A table telescope stands on a tubular pillar. This part joins the pillar's foot to the leg assembly and is in plain view. Heights are from its underside.

- Below: a flat disc, 66 mm across, with a central 6.6 mm hole. An M6 bolt comes up through it and ends 12.9 mm above the datum.
- Above: a brass tube, 24 mm outside and 22 mm inside, with an M24 x 0.5 thread on its lowest 11 mm. Its end sits at 11 mm.
- The tube must stand square and its thread must not show.
- Load: 30 N down, and up to 5.3 N m of bending, at which the stand tips over.
- The eyepiece can swing past close to the pillar, so stay below 30 mm in height.
- Stay within the disc's edge.
- Dry rooms; polished appearance.
- 600 a year.

I turn it from free-cutting brass bar, C360, which threads cleanly and polishes to match the tube.

The bending decides the foot. A 47.5 mm flange is recessed underneath, 42 mm wide and 4 mm deep, so it bears on an outer rim and cannot rock on a high middle. At 23.75 mm from the bolt, 5.3 N m pulls the bolt with only 223 N. The M6 thread has 7 mm of length below the tube's seat.

The tube screws into 6.7 mm of thread above a relief groove. Over that, a plain 24.2 mm mouth, 8 mm deep, hides the tube's thread. It clears the tube by 0.1 mm all round, so what holds the tube square is its end, screwed down tight on the flat floor at 11 mm. The neck is 28.5 mm across. A decorative groove leaves 1.65 mm of wall there, and even if all the bending passed through it, the stress would be only about 6.5 MPa.

A domed flange and a small step lead the eye up to the neck. Total height is 27 mm, under the eyepiece's path.

CAD program (OpenSCAD, mm):

```openscad
// Boss.

$fn = 96;

RELIEF = 1.3;  // width of a thread's relief groove
PLAY = 0.1;  // clearance per side, added to the bores
BASE_BOLT_D = 6;
BOSS_H = 27;
BOSS_NECK = 28.5;
FLANGE_D = 47.5;
FLANGE_RIM = 2.5;
DOME_D = 35;
DOME_H = 7.5;
DOME_R = 14;
STEP_H = 9;
BOSS_GROOVE = 27.5;
BOSS_GROOVE_W = 2;
BOSS_GROOVE_Z = 21.5;
BOSS_FLOOR = 11;
BOSS_MOUTH = 8;
BOSS_RECESS = 42;
BOSS_RECESS_H = 4;
OUTER_D = 24;
RIM_R = 1;  // fillet of the round edges
eps = 0.01;

// Half section of a rod, to revolve
module rod(d, z0, z1) {
    translate([0, z0]) square([d / 2, z1 - z0]);
}

// The same, with its top edge filleted
module round_rod(d, z0, z1, r = RIM_R) {
    hull() {
        rod(d, z0, z1 - r);
        rod(d - 2 * r, z0, z1);
        translate([d / 2 - r, z1 - r]) circle(r);
    }
}

// Points between p and q on a clockwise arc of radius r
function arc_points(p, q, r, n = 16) =
    let (
        v = q - p,
        l = norm(v),
        c = (p + q) / 2 + sqrt(r * r - l * l / 4) * [v[1], -v[0]] / l,
        a = atan2(p[1] - c[1], p[0] - c[0]),
        b = atan2(q[1] - c[1], q[0] - c[0])
    )
    [for (i = [1 : n - 1]) c + r * [cos(a + (b - a) * i / n), sin(a + (b - a) * i / n)]];

module dome() {
    top = [DOME_D / 2, DOME_H];
    rim = [FLANGE_D / 2, FLANGE_RIM];
    polygon(concat(
        [top],
        arc_points(top, rim, DOME_R),
        [rim, [FLANGE_D / 2, 0], [0, 0], [0, DOME_H]]
    ));
}

module boss() {
    rotate_extrude() difference() {
        union() {
            dome();
            round_rod(DOME_D, DOME_H, STEP_H);
            rod(BOSS_NECK, STEP_H, BOSS_GROOVE_Z);
            rod(BOSS_GROOVE, STEP_H, BOSS_H - RIM_R);
            round_rod(BOSS_NECK, BOSS_GROOVE_Z + BOSS_GROOVE_W, BOSS_H);
        }
        rod(OUTER_D + 2 * PLAY, BOSS_H - BOSS_MOUTH, BOSS_H + eps);
        rod(OUTER_D, BOSS_FLOOR, BOSS_H + eps);
        rod(OUTER_D + 2 * PLAY, BOSS_FLOOR, BOSS_FLOOR + RELIEF);
        rod(BASE_BOLT_D, -eps, BOSS_FLOOR + eps);
        rod(BOSS_RECESS, -eps, BOSS_RECESS_H);
    }
}

boss();
```
